A robot arm's connector box is open at the rear. This part closes it and carries every outside connection. Measure from the box's upright centre line (x) and the floor (y).

- Box mouth: 252 wide, from y = 24 to 179, corner radius 20. M4 threads at (±115, 35), (±115, 168), (0, 32) and (0, 171).
- Two industrial sockets, power (200 V) and signal. The box itself is earthed. Each needs an opening of 35 × 65, upright, and four M4 screws at ±16 and ±41.5 from its centre. The screws enter 4 mm. Each housing is 47 wide over its levers and 93 high.
- Two M12 air fittings, 17 across flats, and one M16 tool socket, 21 across flats. Their threaded tails are 13 long and take a 4 mm nut behind.
- Fitters can't hold nuts behind the two large sockets.
- Loads: plugging by hand, and the weight of cables 20 and 15 mm thick.
- Dry hall; 200 a year.

The part is a flat plate with holes, so I laser cut it from mild steel, tumble it and paint it. No tooling is needed.

Thickness follows from the sockets. Their screws have no nuts, so the plate itself is tapped. At 4 mm an M4 thread gets its full 4 mm of engagement, and the bulkhead fittings still have 13 − 4 − 4 = 5 mm of tail to spare.

The outline is 250 × 153 mm with 19 mm corners, 1 mm inside the box's edge all round, so a small misfit doesn't overhang. The sockets stand side by side at x = 25 and 82. Their centres are 57 mm apart, which leaves 10 mm between the levers. The air fittings go on the other half at y = 128, 28 mm apart, with at least 8 mm between their hexagons. The tool socket sits below and between them. The bulkhead holes are 12.4 and 16.4 mm, and the six fixing holes 4.5 mm.

Painted all over, the plate would have no sure earth, though it carries the 200 V socket, and a loose live wire could make it live. So the paint shop masks the eight tapped holes, where the sockets' screws then meet bare steel. The fixing screw at (0, 171) gets a toothed M4 contact washer under its head, which bites through the paint and ties the plate to the earthed box. The box's designer is asked to keep the M4 thread under that screw free of paint.

The part in build123d (millimetres):

```python
"""Connector panel. Its x runs from the box's upright centre line, its y is the height above the floor."""

from build123d import *

CLEARANCE = {2.5: 2.7, 3: 3.4, 4: 4.5, 5: 5.5, 6: 6.6, 8: 9, 12: 14}
BOX_BOTTOM = 24
BOX_TOP = 179
BOX_W = 252
PANEL = 4
PANEL_BOLTS = [(y, z) for y in (-115, 115) for z in (35, 168)] + [(0, 32), (0, 171)]  # the last takes a toothed contact washer, which earths the plate
MAINS_AT = {"power": (82, 84), "signal": (25, 84)}  # x, y of the two industrial sockets
MAINS_CUT = (35, 65)
MAINS_BOLTS = [(y, z) for y in (-16, 16) for z in (-41.5, 41.5)]  # tapped M4, masked from the paint
AIR_AT, AIR_HOLE = {"red": (-24, 128), "blue": (-52, 128)}, 12
USER_AT, USER_HOLE = (-38, 92), 16

with BuildPart() as panel:
    with BuildSketch():
        with Locations((0, (BOX_TOP + BOX_BOTTOM) / 2)):
            RectangleRounded(BOX_W - 2, BOX_TOP - BOX_BOTTOM - 2, 19)
        with Locations(PANEL_BOLTS):
            Circle(CLEARANCE[4] / 2, mode=Mode.SUBTRACT)
        with Locations(list(MAINS_AT.values())):  # Han 10 B cut-outs
            RectangleRounded(*MAINS_CUT, 3, mode=Mode.SUBTRACT)
            with Locations(MAINS_BOLTS):
                Circle(2, mode=Mode.SUBTRACT)
        with Locations(list(AIR_AT.values())):
            Circle(AIR_HOLE / 2 + 0.2, mode=Mode.SUBTRACT)
        with Locations(USER_AT):
            Circle(USER_HOLE / 2 + 0.2, mode=Mode.SUBTRACT)
    extrude(amount=PANEL)

result = panel.part
```
